Inductive switches report where two slides of a machine stand. Each slide needs a steel target, and one part should serve both.

Datum: the line through two M3 threads, 10 mm apart, in the slide's side face.
- The switch faces up, 16 mm below the datum. It is 10 mm wide and senses steel within 2.5 mm.
- On one slide the switch's middle lies 6 mm outside the side face. On the other it lies 6 mm inside, under the slide, whose underside is 4 mm below the datum.
- At its end position one slide may stop anywhere within 14 mm, and the switch must still see the target. Halfway through those 14 mm, the middle between the two threads is in line with the switch's sensing spot, 5 mm from one end of its 28 mm length.
- At most 6 mm of height is free above the datum.
- Quantity: 24 a year. Dry air, no load but its own weight.

The switches need flat steel held at a steady gap, so I use an L cut from 1.5 mm DC01 and bent once, then zinc plated.

The foot's underside lies 14.5 mm below the screw line. That leaves a gap of 1.5 mm, inside the 2.5 mm range. The foot reaches 11 mm from the back of the upright leg, and so covers most of the switch's width. Turned round, the same piece reaches under the other slide.

The width along the travel is 20 mm. With 14 mm of possible stopping positions, the steel still reaches 3 mm past the switch's sensing spot at either extreme. The upright leg rises 5 mm above the screws, within the 6 mm allowed. The inside bend radius is 1.5 mm, equal to the sheet. Two 3.4 mm holes take the M3 screws.

CAD program (CadQuery, mm):

```python
"""Flag."""

import cadquery as cq

CLEARANCE = {3: 3.4, 4: 4.5, 5: 5.5, 6: 6.6, 8: 9}
FLAG_W, FLAG_T, FLAG_DROP, FLAG_RISE, FLAG_FOOT, FLAG_HOLES = 20, 1.5, 14.5, 5, 11, 10

flag = (
    cq.Workplane("YZ")
    .moveTo(0, FLAG_RISE)
    .lineTo(0, 2 * FLAG_T - FLAG_DROP)
    .tangentArcPoint((2 * FLAG_T, -FLAG_DROP), relative=False)
    .lineTo(FLAG_FOOT, -FLAG_DROP)
    .lineTo(FLAG_FOOT, FLAG_T - FLAG_DROP)
    .lineTo(2 * FLAG_T, FLAG_T - FLAG_DROP)
    .tangentArcPoint((FLAG_T, 2 * FLAG_T - FLAG_DROP), relative=False)
    .lineTo(FLAG_T, FLAG_RISE)
    .close()
    .extrude(FLAG_W / 2, both=True)
)

flag_screws = (
    cq.Workplane("XZ", origin=(0, FLAG_T, 0))
    .rarray(FLAG_HOLES, 1, 2, 1)
    .circle(CLEARANCE[3] / 2)
    .extrude(FLAG_T)
)

result = flag.cut(flag_screws)
```
